Datum: centre of an 80 mm ball, z up.

- Job: carry the ball of a swaying figure so that it tilts and turns freely. Load 17 N, indoors.
- Hangs under a wooden board: recess 125.5 mm across with its roof at z = −23, board underside at z = −30. Three 2.9 × 16 mm screws on a 112 mm circle at 90°, 210° and 330°, in pilots 13 mm deep.
- Holds three bought ball units at 30°, 150° and 270°, pointing at the datum from 45° below level. Body 18 mm, rim 22 × 2 mm; the rolling ball stands 6.5 mm proud of the rim's seat.
- A ball knocked off its units must be caught within 1 mm.
- A 21 mm rubber sleeve on the ball's rod, from z = −58 to −48, must stop against this part at 16° of tilt. Its two opposite lobes, 8 mm wide and 27 mm across their ends, must stop against it at 12.5°.
- Other moving parts begin at z = −60.
- 10 a year.

The ring needs a low-friction catch for the ball and accurate seats for three units, so I turn it from acetal and then mill the seats. Acetal won't mark the ball when it drops in.

The cup has a radius of 40.7 mm. The ball runs on the units 0.7 mm clear of it, and is caught there if pushed off.

Below the cup the bore opens as a 16° cone, matched to the path of the tilted sleeve, so its round part lands along a line instead of an edge. The lobes meet the cone sooner, at 12.5°, and land on their upper edges. The cone is 52 mm wide at the foot, which leaves a 3.4 mm wall.

The outside is a 45° cone, square to the units' axes. Each 17.9 mm press hole thus runs through 4 to 5 mm of wall, and a 23 mm spot face takes the rim, which carries the load.

The 4 mm flange leaves 12 mm of each screw in the wood. Each screw holds only 17 / 3 = 6 N.

The part in OpenSCAD (millimetres):

```openscad
// Seat ring.

$fn = 96;

M3_CLEAR = 3.4;
STOOL_H = 193;
BOARD_T = 22;
UNDER_Z = STOOL_H - BOARD_T;
BALL_D = 80;
BALL_RISE = 8;  // of its centre over the board's top
PIVOT_Z = STOOL_H + BALL_RISE;
SLEEVE_D = 21;
STOP_ANGLE = 16;
RING_D = 124;
RING_BODY_D = 92;
RING_FOOT_D = 59;
RING_SUNK = 7;
RING_FLANGE = 4;
RING_H = 30;
RING_TOP = UNDER_Z + RING_SUNK - PIVOT_Z;
RING_CUP_R = BALL_D / 2 + 0.7;  // the ball runs on the units, clear of the cup
RING_SCREWS = [for (a = [90, 210, 330]) polar(56, a)];
UNIT_PLACES = [30, 150, 270];
UNIT_ANGLE = 45;
UNIT_OUT = 6.5;
UNIT_SEAT = BALL_D / 2 + UNIT_OUT;
UNIT_HOLE_D = 17.9;
UNIT_HOLE_DEPTH = 7;  // the holes go through
UNIT_SPOT_D = 23;
UNIT_SPOT_RUN = 8;
CHAMFER = 0.5;
eps = 0.01;

function polar(radius, degrees) = [radius * cos(degrees), radius * sin(degrees)];

// The cone that the stop sleeve sweeps.
function stop_radius(z) = -z * tan(STOP_ANGLE) + SLEEVE_D / 2 / cos(STOP_ANGLE);

RING_LOW = RING_TOP - RING_H;
RING_MOUTH_ANGLE = asin(RING_TOP / RING_CUP_R);
RING_THROAT_ANGLE = STOP_ANGLE + asin(SLEEVE_D / 2 / RING_CUP_R) - 90;
RING_KNEE = RING_TOP - RING_FLANGE - (RING_BODY_D - RING_FOOT_D) / 2;
CUP_STEPS = 16;

module ring_profile() {
    polygon(concat(
        [for (i = [0:CUP_STEPS])
            polar(RING_CUP_R, RING_MOUTH_ANGLE + (RING_THROAT_ANGLE - RING_MOUTH_ANGLE) * i / CUP_STEPS)],
        [
            [stop_radius(RING_LOW), RING_LOW],
            [RING_FOOT_D / 2, RING_LOW],
            [RING_FOOT_D / 2, RING_KNEE],
            [RING_BODY_D / 2, RING_TOP - RING_FLANGE],
            [RING_D / 2, RING_TOP - RING_FLANGE],
            [RING_D / 2, RING_TOP - CHAMFER],
            [RING_D / 2 - CHAMFER, RING_TOP]
        ]
    ));
}

module unit_cutter() {
    // the spot face runs out into the stop cone
    translate([0, 0, -2 * UNIT_OUT])
        linear_extrude(2 * UNIT_OUT)
            hull()
                for (x = [0, UNIT_SPOT_RUN])
                    translate([x, 0]) circle(d = UNIT_SPOT_D);
    translate([0, 0, -eps])
        cylinder(d = UNIT_HOLE_D, h = UNIT_HOLE_DEPTH + eps);
}

difference() {
    rotate_extrude($fn = 192) ring_profile();

    for (a = UNIT_PLACES)
        rotate([0, 180 - UNIT_ANGLE, a])
            translate([0, 0, UNIT_SEAT])
                unit_cutter();

    for (p = RING_SCREWS)
        translate([p[0], p[1], RING_TOP - RING_FLANGE - 1])
            cylinder(d = M3_CLEAR, h = RING_FLANGE + 2);
}
```
